- Cross member that carries a robot's tool rake and lift, and rolls on the chassis.
- Datum: middle of the rake's pivot shaft; x right, y forward, z up.
- Pivot shaft: Ø12 along x. Rake bushes begin at x = ±140.
- Roll hub: Ø32 along y, at x = 0, z = −49.
- Fixed stop pin: Ø16 along y, at x = 50, z = −49; allows 3° of roll each way.
- Two lift posts stand at x = 80 to 85 and 125 to 128. Their feet meet a face at y = 24, from z = −40 to −12.
- Balance spring: 2 mm hook at x = 26, z = 98, pulling 33 N.
- Lift reaction: twists the member between hub and posts with 30 N m, or 60 N m with 15 kg of extra tools, and bends it as well.
- Chassis parts begin at y = 33. Crop below z = −130.
- Wet; 100 a year.

Shaft, hub, stop and spring can all share one sheet. The beam is 6 mm S235, laser cut and folded into a shallow U. Its two ears hold the shaft 278.8 mm apart over their outer faces, just inside the bushes. They are drilled in line after welding, which removes the weld's distortion.

The web deepens to z = −84 round the hub and rises as a horn to the spring's eye. The stop slot is 21.3 mm high, for the pin plus 2.6 mm each way. At 19 mm wide, only its flat ends meet the pin.

Twist is the weak point. At the stop slot only 26 mm of web remains above and 24 mm below. There 30 N m gives 30,000/(0.28 × 50 × 36) = 60 MPa of shear, which S235 stands. With extra tools it is 119 MPa, against a yield of about 136, and bending comes on top. The beam therefore carries the rake, but the extra 15 kg has to be tested.

CAD program (build123d, mm):

```python
"""Hitch beam. Its ears hold the pivot shaft, and its horn the balance spring."""

import math
from build123d import *

ROLL = 3
PIVOT_HOLE = 12.2
BEAM_T, BEAM_R, BEAM_P, BEAM_HALF = 6, 6, 24, 139.4
BEAM_TOP, BEAM_EDGE, BEAM_LOW, BEAM_BELLY, EAR_R = -12, -45, -84, 62, 15
HORN_X, HORN_W, HORN_Q = 26, 16, 98
ROLL_Q = -49
ROLL_HUB_D = 32
ROLL_STOP_X = 50
ROLL_STOP_D = 16
ROLL_SLOT_W, ROLL_SLOT_R = 19, 6  # only its flat ends meet the pin
EYE_D = 5
X, Y, Z = Vector(1, 0, 0), Vector(0, 1, 0), Vector(0, 0, 1)


def polar(radius, degrees, about=(0, 0)):
    return about[0] + radius * math.cos(math.radians(degrees)), about[1] + radius * math.sin(math.radians(degrees))


def at(x, y, z, way=Z, across=None):
    """A place whose z points along way, and whose x along across."""
    return Plane((x, y, z), x_dir=across or (Y if abs(Vector(way).X) > 0.5 else X), z_dir=way).location


def folded(t, r, *corners):
    """Section of a sheet t thick, bent to the inside radius r. It lies left of the line through the corners."""
    near = [Vector(c) for c in corners]
    ways = [(b - a).normalized() for a, b in zip(near, near[1:])]
    lefts = [Z.cross(w) for w in ways]
    mitres = [lefts[0], *((a + b) / (1 + a.dot(b)) for a, b in zip(lefts, lefts[1:])), lefts[-1]]
    far = [p + m * t for p, m in zip(near, mitres)]
    outside = [a.cross(b).Z > 0 for a, b in zip(ways, ways[1:])]
    with BuildSketch() as section:
        with BuildLine():
            FilletPolyline(*near, radius=[r + t * k for k in outside])
            FilletPolyline(*far, radius=[r + t * (not k) for k in outside])
            Line(near[0], far[0])
            Line(near[-1], far[-1])
        make_face()
    return section.sketch


def outline(radius, *corners):
    """A polygon with round corners; a corner's third number is a radius of its own."""
    with BuildSketch() as shape:
        with BuildLine():
            FilletPolyline(*(c[:2] for c in corners), radius=[c[2] if len(c) > 2 else radius for c in corners], close=True)
        make_face()
    return shape.sketch


def band(*circles):
    """The line that runs tight round circles (u, v, radius), listed anticlockwise."""
    runs = []
    for (u0, v0, r0), (u1, v1, r1) in zip(circles, circles[1:] + circles[:1]):
        way = math.degrees(math.atan2(v1 - v0, u1 - u0) - math.acos((r0 - r1) / math.hypot(u1 - u0, v1 - v0)))
        runs.append((Vector(polar(r0, way, (u0, v0))), Vector(polar(r1, way, (u1, v1)))))
    with BuildLine() as line:
        for (a, b), (c, _) in zip(runs, runs[1:] + runs[:1]):
            Line(a, b)
            TangentArc(b, c, tangent=b - a)
    return line.wire()


def wrapped(*circles):
    return Face(band(*circles))


front, play = BEAM_P + BEAM_T, ROLL_STOP_X * math.sin(math.radians(ROLL))
with BuildPart() as beam:
    with BuildSketch(Plane.XY.offset(BEAM_EDGE)):
        add(folded(BEAM_T, BEAM_R, (BEAM_HALF, 0), (BEAM_HALF, front), (-BEAM_HALF, front), (-BEAM_HALF, 0)))
    extrude(amount=BEAM_TOP - BEAM_EDGE)
    with BuildSketch(Plane.YZ.offset(BEAM_HALF - BEAM_T), Plane.YZ.offset(-BEAM_HALF)):  # ears
        add(outline(EAR_R - 1, (0, BEAM_EDGE, 0), (EAR_R, BEAM_TOP, 0), (EAR_R, EAR_R), (-EAR_R, EAR_R), (-EAR_R, -EAR_R, 20)))
    extrude(amount=BEAM_T)
    with BuildSketch(Plane.XZ.offset(-front)):  # belly and horn
        add(outline(10, (-BEAM_HALF + 20, BEAM_EDGE, 0), (-BEAM_BELLY, BEAM_LOW), (BEAM_BELLY, BEAM_LOW), (BEAM_HALF - 20, BEAM_EDGE, 0)))
        add(wrapped((HORN_X - 4, BEAM_TOP - HORN_W, HORN_W - 2), (HORN_X, HORN_Q, HORN_W / 2)))
    extrude(amount=BEAM_T)
    with BuildSketch(Plane.XZ.offset(-front)):
        with Locations((0, ROLL_Q)):
            Circle(ROLL_HUB_D / 2 + 0.1)
        with Locations((ROLL_STOP_X, ROLL_Q)):
            RectangleRounded(ROLL_SLOT_W, ROLL_STOP_D + 2 * play + 0.1, ROLL_SLOT_R)
        with Locations((HORN_X, HORN_Q)):
            Circle(EYE_D / 2)
    extrude(amount=BEAM_T, mode=Mode.SUBTRACT)
    with Locations(at(0, 0, 0, X)):
        Hole(PIVOT_HOLE / 2)

result = beam.part
```
